- Upright web of a beam that ties two long sides of a hexagonal frame together, close to where a hanging deck pulls on them.
- Datum: the middle of the beam. The inner faces of the two long sides' webs cross its centre line at ±1139.7 mm, each at 60° to it.
- The long sides' flanges reach inward over the ends of this web. The clear height between them is 159 mm.
- The beam's own flanges are 100 mm wide, lie at that same height, and stop at the edges of the long sides' flanges.
- Shear: up to 6 kN, in either direction.
- Indoors, painted. Build rate: 18 a year.

This web reaches farther than its beam's flanges. It runs in between the flanges of the long sides and ends on their webs, so the shear passes from web to web without bending a flange edge. That makes it 2279 mm long on its centre line.

Its height is the full 159 mm, which lets it be welded to flanges above and below. With 6 mm of thickness the shear stress is 6000 / (159 × 6) = 6.3 MPa. Mild steel S235 is more than strong enough and welds easily.

The ends are sawn 30° off square. Across 6 mm that slants the cut by only 3.5 mm, but it closes the gap that a square end would leave on one side of the weld.

There are no holes. The piece is a strip cut 159 mm wide from 6 mm plate, with two saw cuts at its ends. Stock flat bar won't do: 150 mm leaves a gap at the flanges, and 160 mm doesn't go in between them.

The part in FreeCAD (millimetres):

```python
"""Cross web."""

import math
import FreeCAD as App
import Part
from FreeCAD import Vector


def sin(a):
    return math.sin(math.radians(a))


def cos(a):
    return math.cos(math.radians(a))


def tan(a):
    return math.tan(math.radians(a))


BEAM_H, BEAM_T, WEB_T = 175, 8, 6  # H sections welded from flats
WEB_H = BEAM_H - 2 * BEAM_T
LONG_R, CROSS_R = 1350, 720  # centre lines of the beams


def about(size):
    return -size / 2, size / 2


def reach(r, other):
    """Half the length of a beam that lies r from the centre, between two that lie other from it at 60 degrees."""
    return (other - r * cos(60)) / sin(60)


INNER_WEB = LONG_R - WEB_T / 2


def mitred_flat(start, end, width, height, mitres):
    """A sawn flat along x, +y toward the machine's middle."""
    corners = [Vector(x + y * tan(m), y, -height / 2) for x, m, ys in ((start, mitres[0], about(width)[::-1]), (end, mitres[1], about(width))) for y in ys]
    profile = Part.Face(Part.makePolygon([*corners, corners[0]]))
    return profile.extrude(Vector(0, 0, height))


result = mitred_flat(*about(2 * reach(CROSS_R, INNER_WEB)), WEB_T, WEB_H, (-30, 30))
Part.show(result)
```
